A plasma source hangs into a vacuum chamber in a 140 × 3 mm can, open to room air above its floor, and this part holds the can's top and seals it to an ISO-K160 port: 180 mm outside, 12 mm thick, with a centring ring of 146.7 to 152.7 mm diameter and claws on its back. Air pulls the can down with 1.6 kN. From the axis, x right and y back, it lets through an RF stem in a 16 mm sleeve at (22, −24), whose 22 mm collar presses down with 1.9 kN; an 18.4 mm gas fitting at (−26, 30); 8 mm water tubes at (−54.1, −14.5) and (−42.9, −36); and, during assembly, a bolt with a 22 mm bush at the centre. A screen's foot needs M4 threads at (−28, −5) and (14.5, −5); ten a year.

Only the outer ring of this flange seals anything; inside the can there is air on both sides. So the services can pass through plain clearance holes, and only the O-ring's face and the can's weld must be tight. I turn the flange from a 304L disc and mill the ports.

One recess, 133 to 153 mm in diameter and 4.5 mm deep, takes both the can's end and the centring ring. The 133 mm middle left standing locates the can's 134 mm bore.

The centre and gas holes are 23 mm, so that the 22 mm bush goes down and the flange slips over the finished gas fitting. The stem's hole is 16.5 mm, which leaves the 22 mm collar a seat.

That collar's 1.9 kN bends the 12 mm disc with about 21 MPa, taken as a central load on a plate held at the can. Even doubled beside the holes, that is far below 304L's yield at 170 MPa.

The part in build123d (millimetres):

```python
"""Source flange. ISO-K160. The centre hole lets the bolt, its bush and a key down before the screen's foot covers it"""

from math import cos, radians, sin
from build123d import *

CUT = Mode.SUBTRACT
EDGE_BREAK = 0.3  # on cut edges that a hand meets
ISO160 = (180, 153)
ISO_T = 12
ISO_RECESS = 4.5
CLAW_GROOVE, CLAW_TOOTH, RIM_GROOVE, RIM_GROOVE_Z = (15, 5), 2, 2, (4.5, 7.5)  # diameters under the outside; depths
CAN_SPIGOT = 133
CHANNEL_R = 56
STEM_AT = (22, -24)
GAS_AT = (-26, 30)
WATER_ANGLES = (195, 220)
UPRIGHT_SCREWS = ((-28, -5), (14.5, -5))


def polar(radius, angle):
    return radius * cos(radians(angle)), radius * sin(radians(angle))


def turn(profile, mode=Mode.ADD, at=Location()):
    """Revolves (radius, z) points about z."""
    with BuildSketch(Plane(at * Plane.XZ.location)) as section:
        with BuildLine():
            Polyline(profile, close=True)
        make_face()
    revolve(section.sketch, Axis.Z.located(at), mode=mode)


def rod(d, start, end, points=((0, 0),), plane=Plane.XY, mode=Mode.ADD):
    with BuildSketch(plane.offset(start)) as section:
        with Locations(*points):
            Circle(d / 2)
    extrude(section.sketch, end - start, mode=mode)


def drill(d, start, end, points=((0, 0),), plane=Plane.XY):
    rod(d, start, end, points, plane, CUT)


def groove(inner, outer, z0, z1, at=(0, 0)):
    turn([(inner / 2, z0), (outer / 2, z0), (outer / 2, z1), (inner / 2, z1)], CUT, Pos(*at))


def iso_flange(size):
    """ISO-K blank: face on z = 0, claw groove in its back, retaining-ring groove round its rim, and the edges of all three broken."""
    d = size[0]
    rod(d, 0, ISO_T)
    groove(d - CLAW_GROOVE[0], d - CLAW_GROOVE[1], ISO_T - CLAW_TOOTH, ISO_T)
    groove(d - RIM_GROOVE, d, *RIM_GROOVE_Z)
    rims = edges().filter_by(GeomType.CIRCLE)
    chamfer(rims.group_by(SortBy.RADIUS)[-1] + rims.group_by(Axis.Z)[-1].sort_by(SortBy.RADIUS)[:2], EDGE_BREAK)


WATER_AT = [polar(CHANNEL_R, a) for a in WATER_ANGLES]
STEM_HOLE = 16.5
RISER_D = 8
SOURCE_PORTS = (STEM_HOLE, [STEM_AT]), (23, [GAS_AT, (0, 0)]), (RISER_D + 0.5, WATER_AT)

with BuildPart() as piece:
    iso_flange(ISO160)
    groove(CAN_SPIGOT, ISO160[1], 0, ISO_RECESS)
    for d, places in SOURCE_PORTS:
        drill(d, 0, ISO_T, places)
    drill(4, 0, ISO_T, UPRIGHT_SCREWS)

result = piece.part
```
